The front end of an underwater gripper carries the two jaws, guides the rod that works them, and keeps 1 MPa of water out of the motor's housing.

Distances run back from the jaws' pivot axes, along the gripper's axis:
- The jaws are 16 mm thick. Their 5 mm pins stand upright, 28 mm apart, and hold 28.2 mm between head and clip.
- The 10 mm rod has a 7.5 mm stroke and a 13 mm head, which must stop at 36.25 mm when the jaws are open. A 5 mm cross pin is driven into it at 3.75 mm when they are shut.
- The housing is 46 mm outside and 40 inside, 41.4 for its first 9 mm and tapering to 40 over the next 2. It starts at 26 mm and has three radial M3 holes at 32 mm, the first underneath.
- A 608 bearing (8 × 22 × 7 mm) sits from 52 to 59 mm and pushes forward with 670 N.
- The motor's mount meets the part at 62 mm, with a 28.5 mm recess and two M3 screws 17 mm above and below the axis.
- One a year.

Seals, rod and bearing must share one axis, so they are turned in 6061-T6. The fork and cross holes are milled afterwards, and the part is anodised.

The fork's slot is 16.4 mm wide, 0.2 clear of the jaws on each side. Flats 28 mm apart suit the pins and leave tines of 5.8 mm. At depth the water adds 79 N on the rod to the 670, so each pin takes 375 N, and somewhat more from the jaws' grip. Even 450 N on one tine would be only 450 / (5 × 5.8) = 16 MPa. A 5.5 mm hole through both tines lets the cross pin be driven in and out.

Behind the fork, a 10.1 mm bore guides the rod, with two grooves for 2 mm O-rings in case one wears. The bore ends in a wall at 36.25 mm, which is the rod's open stop.

The bearing pushes against a solid shoulder, and a circlip groove holds it from behind. Outside, a 41.3 mm land fills the housing's wide mouth and carries the M3 threads. They are blind, so they do not leak. The O-ring groove lies deeper, on the 39.9 mm spigot.

CAD program (FreeCAD, mm):

```python
"""Gripper nose. z runs forward along the gripper's axis from the jaws' pivot axes, so what lies behind them is negative; y is up."""

import FreeCAD as App
import Part
from FreeCAD import Vector

CLEAR = {3: 3.4, 4: 4.5, 5: 5.5, 6: 6.6, 10: 10.2}
LEAD_IN = 0.5
GRIP_D = 46
GRIP_BORE = 40
GRIP_SPIGOT_D = 39.9
FORK_FRONT, FORK_ROOT, FORK_GAP, FORK_T, NOSE_BEVEL = 9, -13, 16.4, 28, 2
PIVOT_X = 14
JAW_PIN_D = 5
GRIP_STROKE = 7.5
ROD_D = 10
ROD_BORE = 10.1
ROD_L = 42
ROD_HEAD_T = 2
ROD_STOP = GRIP_STROKE / 2 - ROD_L + ROD_HEAD_T  # the rod's head meets the nose here when the jaws are open
SMALL_GROOVE_W = 2.7
SMALL_GROOVE_H = 1.55
ROD_GROOVES, NOSE_SHOULDER, NOSE_GROOVE, NOSE_END = (-18, -25), -26, -39, -62
BEARING_Z, BEARING_SIZE, CIRCLIP = -59, (8, 22, 7), (23, 1.1)  # ball bearing 608; DIN 472 groove
MOUNT_BORE = 28.5
MOUNT_SCREW_R = 17
MOUNT_TAP = 10
MOUNT_PILOT_L = 2
HOUSING_SCREW_Z = 6
HOUSING_SCREWS = 3
HOUSING_TAP = 6.5
HOUSING_RELIEF_D = 41.4
HOUSING_RELIEF_L = 9
GRIP_PILOT_D, GRIP_PILOT_L = HOUSING_RELIEF_D - 0.1, HOUSING_RELIEF_L - 0.5


def half_section(points):
    """The half section of a round piece through points (r, z)."""
    corners = [Vector(r, 0, z) for r, z in points]
    return Part.Face(Part.makePolygon(corners + corners[:1]))


def small_groove(radius, floor, start):
    """An O-ring groove from start toward -z."""
    return [(radius, start), (floor, start), (floor, start - SMALL_GROOVE_W), (radius, start - SMALL_GROOVE_W)]


def housing_pilot(shoulder):
    """From a shoulder toward -z, over the land that fills the housing's relief, down to the spigot."""
    return [(GRIP_PILOT_D / 2, shoulder), (GRIP_PILOT_D / 2, shoulder - GRIP_PILOT_L + LEAD_IN), (GRIP_PILOT_D / 2 - LEAD_IN, shoulder - GRIP_PILOT_L), (GRIP_SPIGOT_D / 2, shoulder - GRIP_PILOT_L)]


def radial_seats(radius, z):
    """The housing's screws, the first one underneath."""
    seat = App.Placement(Vector(radius, 0, z), App.Rotation(Vector(0, 1, 0), 90))
    return [App.Placement(Vector(), App.Rotation(Vector(0, 0, 1), 270 + k * 360 / HOUSING_SCREWS)) * seat for k in range(HOUSING_SCREWS)]


outer, spigot, rod, seat = GRIP_D / 2, GRIP_SPIGOT_D / 2, ROD_BORE / 2, BEARING_SIZE[1] / 2
pilot, end, shoulder = MOUNT_BORE / 2 - 0.05, NOSE_END - MOUNT_PILOT_L, BEARING_Z + BEARING_SIZE[2]
rod_seals = [point for start in ROD_GROOVES[::-1] for point in small_groove(rod, ROD_D / 2 + SMALL_GROOVE_H, start)[::-1]]
nose = half_section([
    (rod, FORK_FRONT), (outer - NOSE_BEVEL, FORK_FRONT), (outer, FORK_FRONT - NOSE_BEVEL), (outer, NOSE_SHOULDER), *housing_pilot(NOSE_SHOULDER),
    *small_groove(spigot, GRIP_BORE / 2 - SMALL_GROOVE_H, NOSE_GROOVE), (spigot, NOSE_END + LEAD_IN), (spigot - LEAD_IN, NOSE_END), (pilot, NOSE_END), (pilot, end),
    (seat + LEAD_IN, end), (seat, end + LEAD_IN), (seat, BEARING_Z - CIRCLIP[1]), (CIRCLIP[0] / 2, BEARING_Z - CIRCLIP[1]), (CIRCLIP[0] / 2, BEARING_Z), (seat, BEARING_Z),
    (seat, shoulder), (seat - 2, shoulder), (seat - 2, ROD_STOP), (rod + LEAD_IN, ROD_STOP), (rod, ROD_STOP + LEAD_IN), *rod_seals]).revolve(Vector(0, 0, 0), Vector(0, 0, 1), 360)

# the fork's gap and its two flats
nose = nose.cut(Part.makeBox(2 * GRIP_D, FORK_GAP, GRIP_D, Vector(-GRIP_D, -FORK_GAP / 2, FORK_ROOT)))
for y in (-FORK_T / 2 - 10, FORK_T / 2):
    nose = nose.cut(Part.makeBox(GRIP_D + 2, 10, GRIP_D, Vector(-GRIP_D / 2 - 1, y, FORK_ROOT)))

for x in (-PIVOT_X, PIVOT_X):
    nose = nose.cut(Part.makeCylinder(JAW_PIN_D / 2, 2 * GRIP_D, Vector(x, -GRIP_D, 0), Vector(0, 1, 0)))
# the drive pin is driven in and out here
nose = nose.cut(Part.makeCylinder(CLEAR[JAW_PIN_D] / 2, 2 * GRIP_D, Vector(0, -GRIP_D, -GRIP_STROKE / 2), Vector(0, 1, 0)))

# each screw hole starts 1 mm outside the round land
screw_hole = Part.makeCylinder(3 / 2, HOUSING_TAP + 2, Vector(0, 0, -HOUSING_TAP - 1))
for place in radial_seats(GRIP_PILOT_D / 2, NOSE_SHOULDER - HOUSING_SCREW_Z):
    nose = nose.cut(screw_hole.transformed(place.toMatrix()))
for way in (-1, 1):
    nose = nose.cut(Part.makeCylinder(3 / 2, MOUNT_TAP + 1, Vector(0, way * MOUNT_SCREW_R, NOSE_END)))

result = nose.removeSplitter()
Part.show(result)
```
